A small circuit board that reads a wheel's steering angle needs its upper housing half. It keeps out fluff and fingers, and holds the board down.

Datum: the steering axis, on the board's top face. The lower half is 39.3 × 27.4 mm with 3.5 mm corners, from x -28 to 11.3, and its rim lies 0.3 mm below the datum. One #3-48 screw at (-15, 0) goes down through cap, board and lower half; its head is 4.8 mm across and 1.3 mm high. A status lamp at (-9, -9.5) must be seen from above. The cable's plug comes in at the x -28 end, through an opening 12.5 mm wide and 4.8 mm high from the board.

A metal guard lies 8.6 mm above the board, with a window over the lamp. Its posts come within 14 mm of the x axis on both sides, and to x 11.8 in front. No load but the screw's. 1,000 a year, indoors.

Under the guard there is 8.6 mm, and the screw's head takes 1.3 mm of it. The cap is 7.1 mm high, which leaves 0.2 mm. In plan it follows the lower half and clears the posts by 0.3 mm.

It is a plain box with 1.4 mm walls, moulded in ABS, which keeps its shape well at this size. The mould opens straight up and down: walls have 1° of draft, and the plug's opening is a notch open at the foot, so no slide is needed.

A boss 6.4 mm across comes down from the roof round the screw and lands on the board. The walls stay 0.3 mm off the lower half's rim, so the screw's force goes into the board and clamps it, and does not end in the rim. The cap can therefore rock slightly if pressed at a corner.

A 2.5 mm hole over the lamp shows its light. The boss's root is rounded by 0.7 mm.

CAD program (OpenSCAD, mm):

```openscad
// Encoder cap.

$fn = 96;
eps = 0.01;

CLEAR3 = 2.8;
DRAFT = 1;
SHUT_DRAFT = 3;
HOUSING_U = [-28, 11.3];
HOUSING_W = 27.4;
HOUSING_H = 12;
HOUSING_WALL = 1.4;
HOUSING_R = 3.5;
BOARD_Z = 3.3;
BOARD_T = 1.6;
CAP_SCREW = [-15, 0];
LAMP_AT = [-9, -9.5];
SOCKET_W = 12.5;
SOCKET_H = 4.8;

BOARD_TOP = BOARD_Z + BOARD_T;
CAP_BOSS_D = 6.4;
CAP_H = HOUSING_H - BOARD_TOP;
roof = CAP_H - HOUSING_WALL;
fillet_r = HOUSING_WALL / 2;

function lean(height, angle = DRAFT) = height * tan(angle);

function arc(centre, r, from, to, steps = 24) =
    [for (i = [0 : steps])
        let (a = from + (to - from) * i / steps)
        centre + r * [cos(a), sin(a)]];

// Hull of one corner post set at all four corners of the housing.
module housing_hull() {
    hull()
        for (x = [HOUSING_U[0] + HOUSING_R, HOUSING_U[1] - HOUSING_R],
             y = [-1, 1] * (HOUSING_W / 2 - HOUSING_R))
            translate([x, y, 0]) children();
}

module shell() {
    difference() {
        housing_hull()
            cylinder(h = CAP_H, r1 = HOUSING_R, r2 = HOUSING_R - lean(CAP_H));
        housing_hull() cavity_corner();
    }
}

// Drafted corner of the cavity, rounded where it meets the roof.
module cavity_corner() {
    r = HOUSING_R - HOUSING_WALL;
    z = roof - fillet_r;
    centre = [r - lean(z) - fillet_r / cos(DRAFT), z];
    rotate_extrude()
        polygon(concat(
            [[0, -eps], [r + lean(eps), -eps]],
            arc(centre, fillet_r, DRAFT, 90),
            [[0, roof]]
        ));
}

// Screw boss, narrowing away from the roof, with a fillet at its root.
module boss() {
    r = CAP_BOSS_D / 2;
    centre = [r - lean(fillet_r) + fillet_r / cos(DRAFT), roof - fillet_r];
    rotate_extrude()
        polygon(concat(
            [[0, 0], [r - lean(roof), 0]],
            arc(centre, fillet_r, 180 - DRAFT, 90),
            [[centre[0], roof + eps], [0, roof + eps]]
        ));
}

module screw_hole() {
    translate([0, 0, -eps])
        cylinder(h = CAP_H + 2 * eps,
                 r1 = CLEAR3 / 2 + lean(CAP_H + eps),
                 r2 = CLEAR3 / 2 - lean(eps));
}

// The plug's way in.
module socket_notch() {
    half_w = SOCKET_W / 2 + lean(SOCKET_H + eps, SHUT_DRAFT);
    translate([HOUSING_U[0] - 2 * HOUSING_WALL, 0, 0])
        rotate([90, 0, 90])
            linear_extrude(4 * HOUSING_WALL)
                polygon([
                    [-half_w, -eps], [half_w, -eps],
                    [SOCKET_W / 2, SOCKET_H], [-SOCKET_W / 2, SOCKET_H]
                ]);
}

difference() {
    union() {
        shell();
        translate(CAP_SCREW) boss();
    }
    translate(CAP_SCREW) screw_hole();
    // the status lamp's window
    translate([LAMP_AT[0], LAMP_AT[1], roof - eps])
        cylinder(h = HOUSING_WALL + 2 * eps, d = 2.5);
    socket_notch();
}
```
